Lower half of the sprung drive unit in a floor mopping robot. Datum: floor and swivel axis, in mm.
- Bearing 6800 (10 x 19 x 5) on the axis, z 29.8 to 34.8, pressed in from below. It carries a turret of 62 diameter, top z 29, whose 10 neck rises to z 37.9. A 27.7 gear turns above z 38.
- Dowel 2 x 12 at x 16, foot z 34.6; its gear starts at z 37.5 and is 23.7 across. Motor pinion, 6.5 across, at x 30.
- Cover at z 46.5; 2.6 x 8 screws at (-21, 0) and (24, ±21).
- Base posts at (-3, ±45): 9.6 across at z 29, widening by 0.7° below; above that 6.0, narrowing by 0.7° a side to 5.5 at the screws' washer heads, 12 across, at z 48.3. Base floor z 4.
- Base well: 68 outside, rim z 29.5. Travel 4 down to that rim, 2 up to the heads.
- Springs: 8.9 inside, 13 long.
- Push at the tyres: 3.2 N. Lint must stay out. 50,000 a year.

The part slides on posts and holds a bearing true, so I mould it in acetal, which runs well greased against the base.

A tilt moment comes up from the tyres. The guides therefore run from z 8.5 to 46.3, with 0.2 mm of play all round, and take the push near the floor. Above the roof each guide becomes a tube that centres its spring and meets the screw's head after 2 mm of rise.

The bearing's seat is 18.92 mm, held to +0.05/-0.075, so that the ring is tight at both limits. Above it a 1 mm shoulder backs the ring, and the collar's 14 mm bore lets the neck through.

The 73 mm roof covers the well, and its skirt still laps the wall by 1 mm at full rise. A closed wall round the gears keeps lint out. A post takes the dowel's lowest 2.8 mm, and three ribbed bosses take the cover. A small fork holds the motor's lead.

CAD program (build123d, mm):

```python
"""Gearbox. The lower half: it roofs the well, its skirt laps the well's wall over the whole travel, and its collar holds the turret's bearing."""

from math import radians, tan
from build123d import *

DRAFT = 1
WALL = 1.8
RIB = 1.2
PILOT_D = 2.1
BOSS_D = 5.5
SOLE_T = 2
BASE_Z = SOLE_T  # the base stands on the mop's sole
FLOOR_Z = BASE_Z + 2
MODULE = 0.5
COMPOUND_PINION_TEETH = 10
OUTPUT_TEETH = 54
SHAFT_D = 2
DOWEL_PRESS = 0.05
COMPOUND_X = MODULE * (COMPOUND_PINION_TEETH + OUTPUT_TEETH) / 2
TURRET_TOP = 29
NECK_TOP = 37.9
BEARING_D, BEARING_W, BEARING_PRESS, BEARING_Z = 19, 5, 0.08, TURRET_TOP + 0.8  # ball bearing 6800: at a wall, a plain collar would bind under the tyres' push
ROOF_D, ROOF_UNDER, COLLAR_D, COLLAR_BORE, COLLAR_TOP = 73, 33.5, BEARING_D + 2 * WALL + 0.4, 14, 37
ROOF_Z = ROOF_UNDER + WALL
BOX_L, BOX_R, BOX_WALL, BOX_TOP = 24, 15, 1.6, 46.5
OUTPUT_Z = NECK_TOP + 0.1
COMPOUND_Z = OUTPUT_Z - 0.5
MOTOR_Z = BOX_TOP + WALL
DOWEL_L = 12
DOWEL_Z = MOTOR_Z - 1.7 - DOWEL_L
DROP, RISE = 4, 2
WELL_Z = ROOF_UNDER - DROP
POST_X, POST_Y = -3, 45  # off the axis against the motor's weight, which also lets the drive fit one way only
PEDESTAL_D, PEDESTAL_Z, SLEEVE_WALL, EAR_W, GUIDE_DRAFT = 9.6, WELL_Z - 0.5, 1.6, 15, 0.7
SLEEVE_Z = FLOOR_Z + DROP + 0.5  # the greased sleeves take the push close to the floor, so that it can't roll the drive onto one tyre
GUIDE_PLAY = 0.2  # all round: the drive can lean by half a degree, and so stands on both tyres under a warped base
SPRING_D = 10.1
SPRING_WIRE = 0.6
SPRING_FITTED = 13
POST_TOP = ROOF_Z + SPRING_FITTED
POSTS = [(POST_X, POST_Y), (POST_X, -POST_Y)]
COVER_SCREWS = [(-21, 0), (BOX_L, 21), (BOX_L, -21)]
CLIPS = {"battery": (-36, 56, FLOOR_Z + 13), "motor": (13, 28.5, ROOF_Z + 4)}


def level(z):
    return Plane.XY.offset(z)


def lean(height, angle=DRAFT):
    return abs(height) * tan(radians(angle))


def turned(*outline):
    """A body of revolution about z, from its corners (radius, z)."""
    with BuildPart() as body:
        with BuildSketch(Plane.XZ):
            Polygon(*outline, align=None)
        revolve(axis=Axis.Z)
    return body.part


def boss(mouth, root, depth):
    """A screw boss from its mouth to its root, with a pilot hole and a lead-in."""
    way = 1 if root > mouth else -1
    r, pilot, floor = BOSS_D / 2, PILOT_D / 2 + 0.02, mouth + way * depth
    return turned((pilot + 0.3, mouth), (r - 0.3, mouth), (r, mouth + way * 0.3), (r + lean(root - mouth, 0.7), root), (0, root),
                  (0, floor), (pilot - lean(depth, 0.6), floor), (pilot, mouth + way * 0.6))


def wire_clip(foot, wire_z):
    """A fork that holds a pair of wires which run along x."""
    with BuildPart() as clip:
        with BuildSketch(level(foot)):
            Rectangle(1.7, 7.6)
        extrude(amount=wire_z + 3 - foot, taper=DRAFT)
        with BuildSketch(Plane.YZ):
            Polygon((-1.6, wire_z - 1), (1.6, wire_z - 1), (1.8, wire_z + 4), (-1.8, wire_z + 4), align=None)
        extrude(amount=2, both=True, mode=Mode.SUBTRACT)
    return clip.part


def case_outline(r, z):
    with BuildSketch(level(z)) as outline:
        with Locations((BOX_L / 2, 0)):
            SlotCenterToCenter(BOX_L, 2 * r)
    return outline.sketch


def guide_bore(grow=0):
    """It runs on a post's pedestal below and on its boss above."""
    top = POST_TOP - RISE
    foot = lambda z: PEDESTAL_D / 2 + GUIDE_PLAY + grow + lean(PEDESTAL_Z - SLEEVE_Z, GUIDE_DRAFT) - lean(z - SLEEVE_Z, GUIDE_DRAFT)
    neck = lambda z: BOSS_D / 2 + GUIDE_PLAY + grow + lean(POST_TOP - z, GUIDE_DRAFT)
    return turned((0, SLEEVE_Z), (foot(SLEEVE_Z) + 0.4, SLEEVE_Z), (foot(SLEEVE_Z + 0.4), SLEEVE_Z + 0.4), (foot(ROOF_UNDER), ROOF_UNDER),
                  (neck(ROOF_UNDER) + 0.5, ROOF_UNDER), (neck(ROOF_UNDER + 0.5), ROOF_UNDER + 0.5), (neck(top), top), (0, top))


def guide():
    """The sleeve under an ear, and the tube above it that centres the spring and stops the rising drive at the screw's head."""
    sleeve, tube, top = PEDESTAL_D / 2 + GUIDE_PLAY + SLEEVE_WALL, SPRING_D / 2 - SPRING_WIRE - 0.15, POST_TOP - RISE
    return turned((0, SLEEVE_Z), (sleeve, SLEEVE_Z), (sleeve + lean(ROOF_UNDER - SLEEVE_Z, GUIDE_DRAFT), ROOF_UNDER), (tube, ROOF_UNDER), (tube, ROOF_Z),
                  (tube - lean(top - ROOF_Z, GUIDE_DRAFT), top), (0, top))


collar, seat, foot, shoulder = COLLAR_D / 2, (BEARING_D - BEARING_PRESS) / 2, BEARING_Z + 0.2, BEARING_Z + BEARING_W
skirt, hem = ROOF_D / 2, WELL_Z - RISE - 1
with BuildPart() as box:
    with BuildSketch(level(ROOF_UNDER)):
        Circle(ROOF_D / 2)
        add(case_outline(BOX_R + BOX_WALL + 0.4, 0))
        for x, y in POSTS:
            SlotCenterPoint((0.85 * x, 0.85 * y), (x, y), EAR_W)
    extrude(amount=WALL)
    add(turned((skirt - 1.5, ROOF_UNDER), (skirt, ROOF_UNDER), (skirt - 0.12, hem), (skirt - 1.38, hem)))
    with Locations(*POSTS):
        add(guide())
        add(guide_bore(), mode=Mode.SUBTRACT)
    with BuildSketch(level(ROOF_Z)):
        add(case_outline(BOX_R + BOX_WALL + 0.15, 0))
        add(case_outline(BOX_R - 0.15, 0), mode=Mode.SUBTRACT)
    extrude(amount=BOX_TOP - ROOF_Z, taper=0.6)
    with BuildSketch(level(ROOF_Z)):  # ribs that tie the bosses to the case
        for x, y in COVER_SCREWS:
            with Locations((x, 0.825 * y) if y else (0.825 * x, 0)):
                Rectangle(3, RIB + 0.2, rotation=90 if y else 0)
    extrude(amount=BOX_TOP - ROOF_Z - 3, taper=0.6)
    with Locations(*COVER_SCREWS):
        add(boss(BOX_TOP, ROOF_Z - 0.5, BOX_TOP - ROOF_Z))
    add(turned((0, foot), (collar - 0.1, foot), (collar, ROOF_UNDER), (collar, ROOF_Z), (collar - 0.1, COLLAR_TOP), (0, COLLAR_TOP)))
    add(turned((0, foot), (seat + 0.4, foot), (seat, foot + 0.4), (seat, shoulder), (seat - 1, shoulder), (seat - 1.1, shoulder + 0.5),
               (COLLAR_BORE / 2 + 0.1, shoulder + 0.5), (COLLAR_BORE / 2, COLLAR_TOP), (0, COLLAR_TOP)), mode=Mode.SUBTRACT)
    with Locations((COMPOUND_X, 0)):  # post for the compound gear's dowel
        post, r = COMPOUND_Z - 0.1, (SHAFT_D - DOWEL_PRESS) / 2
        add(turned((0, ROOF_Z), (2.4, ROOF_Z), (2.3, post), (0, post)))
        add(turned((0, post), (r + 0.3, post), (r, post - 0.3), (r, DOWEL_Z), (0, DOWEL_Z)), mode=Mode.SUBTRACT)
    x, y, z = CLIPS["motor"]
    with Locations((x, y)):
        add(wire_clip(ROOF_Z, z))

result = box.part
```
